- The large gear between motor and propeller in a toy quadcopter. It should be light and quiet, and runs without grease.
- Mates with an acetal pinion: 11 teeth, module 0.4, 20°, profile shift +0.35, at 14.2 mm centres.
- Heights count from the outer face of the bush above it. The pinion's teeth reach from 0 to 4.5 mm below.
- Sits on a knurled steel shaft end of 1.7 mm, which runs from a collar 1.1 mm below the bush down to 7 mm below it.
- Screw bosses of the housing stand 9.5 mm from the axis, their tops 4.2 mm below the bush.
- Torque: 4 mN m in hover, 8 mN m at full throttle. Speed: up to 5,650 rpm.
- Used in ordinary room air, dry or humid.
- 200,000 needed a year.

The centre distance settles the teeth: 2 x 14.2 / 0.4 = 71, less the pinion's 11, leaves 60. The profile shift is -0.35, to balance the pinion's. Full torque puts 8/12 = 0.67 N on the teeth, so a face 2.2 mm wide is ample. It ends 3 mm below the bush, 1.2 mm above the screw bosses.

Moulded nylon runs quietly and dry against acetal. It takes up moisture, though, and this wheel grows by about 0.08 mm on the radius in room air. The teeth are made that much smaller, or the swelling would take most of the play between them.

To save weight the web is 0.8 mm thick, with five 5.4 mm holes. The hub is 5.4 mm long, far more than the web, and gives the knurled shaft a long grip in a 1.66 mm bore. Its upper end stops on the shaft's collar, which sets the wheel's height without a gauge.

CAD program (CadQuery, mm):

```python
"""Spur wheel. +z is up, and the bush's outer face, from which the brief counts heights, lies at z = -0.5."""

import math
import cadquery as cq

WALL = 0.8
DRAFT = 1
GRIP = 0.04
ROOT_ROUND = 0.3
MODULE = 0.4
WHEEL_TEETH = 60
PRESSURE_ANGLE = 20
SHIFT = 0.35
BACKLASH = 0.08
WHEEL_SWELL = 0.08  # the nylon wheel grows by this on the radius in room air, and is moulded so much smaller
WHEEL_Z, WHEEL_WIDE, WHEEL_RIM_R, WHEEL_HUB, WHEEL_HUB_Z = -3.5, 2.2, 10.4, 3.6, -7
WHEEL_HOLES, WHEEL_HOLE, WHEEL_HOLE_R = 5, 5.4, 6.5
SHAFT_FOOT = 1.7
SHAFT_COLLAR_HIGH = 0.8
BUSH_FLANGE_HIGH = 0.5
END_FLOAT = 0.3  # gap between the bush and the shaft's collar
WHEEL_HUB_TOP = -BUSH_FLANGE_HIGH - END_FLOAT - SHAFT_COLLAR_HIGH


def polar(r, angle):
    return r * math.cos(math.radians(angle)), r * math.sin(math.radians(angle))


def lean(high, angle):
    return abs(high) * math.tan(math.radians(angle))


def round_post(d, z0, z1, taper):
    """Round boss or hole of diameter d at z0, narrowing toward z1 by the taper."""
    r0, r1, high = d / 2, d / 2 - lean(z1 - z0, taper), abs(z1 - z0)
    return cq.Workplane(obj=cq.Solid.makeCone(r0, r1, high, cq.Vector(0, 0, z0), cq.Vector(0, 0, z1 - z0)))


def gear_plan(plan, teeth, shift, addendum=1.0):
    """Involute teeth, the first one on +x."""
    pitch, angle = MODULE * teeth / 2, math.radians(PRESSURE_ANGLE)
    base, root, tip = pitch * math.cos(angle), pitch + MODULE * (shift - 1.25), pitch + MODULE * (shift + addendum)

    def half_tooth(r):
        roll = math.acos(min(base / r, 1))
        return math.degrees((math.pi / 2 + 2 * shift * math.tan(angle)) / teeth - BACKLASH / 4 / pitch + math.tan(angle) - angle - math.tan(roll) + roll)

    middle, step = (root + tip) / 2, 360 / teeth
    plan = plan.moveTo(*polar(root, -half_tooth(root)))
    for k in range(teeth):
        at = k * step
        plan = (
            plan.threePointArc(polar(middle, at - half_tooth(middle)), polar(tip, at - half_tooth(tip)))
            .lineTo(*polar(tip, at + half_tooth(tip)))
            .threePointArc(polar(middle, at + half_tooth(middle)), polar(root, at + half_tooth(root)))
            .threePointArc(polar(root, at + step / 2), polar(root, at + step - half_tooth(root)))
        )
    return plan.close()


def make_spur_wheel():
    wheel = (
        gear_plan(cq.Workplane("XY", origin=(0, 0, WHEEL_Z)), WHEEL_TEETH, -SHIFT - WHEEL_SWELL / MODULE)
        .extrude(WHEEL_WIDE)
        .rotate((0, 0, 0), (0, 0, 1), 180 / WHEEL_TEETH)
    )
    recess = (WHEEL_WIDE - WALL) / 2
    wheel = wheel.cut(round_post(2 * WHEEL_RIM_R, WHEEL_Z, WHEEL_Z + recess, 5))
    wheel = wheel.cut(round_post(2 * WHEEL_RIM_R, WHEEL_Z + WHEEL_WIDE, WHEEL_Z + WHEEL_WIDE - recess, 5))
    for end in (WHEEL_HUB_Z, WHEEL_HUB_TOP):
        wheel = wheel.union(round_post(WHEEL_HUB, WHEEL_Z + WHEEL_WIDE / 2, end, DRAFT))

    low, high = WHEEL_Z + recess - 0.01, WHEEL_Z + WHEEL_WIDE - recess + 0.01
    wheel = wheel.edges().filter(lambda e: e.geomType() == "CIRCLE" and low < e.Center().z < high).fillet(ROOT_ROUND)

    hub_top = cq.Workplane("XY", origin=(0, 0, WHEEL_HUB_TOP))
    wheel = wheel.copyWorkplane(hub_top).polarArray(WHEEL_HOLE_R, 0, 360, WHEEL_HOLES).hole(WHEEL_HOLE)
    bore = SHAFT_FOOT - GRIP
    return wheel.copyWorkplane(hub_top).pushPoints([(0, 0)]).cskHole(bore, bore + 2 * 0.2, 90)


result = make_spur_wheel()
```
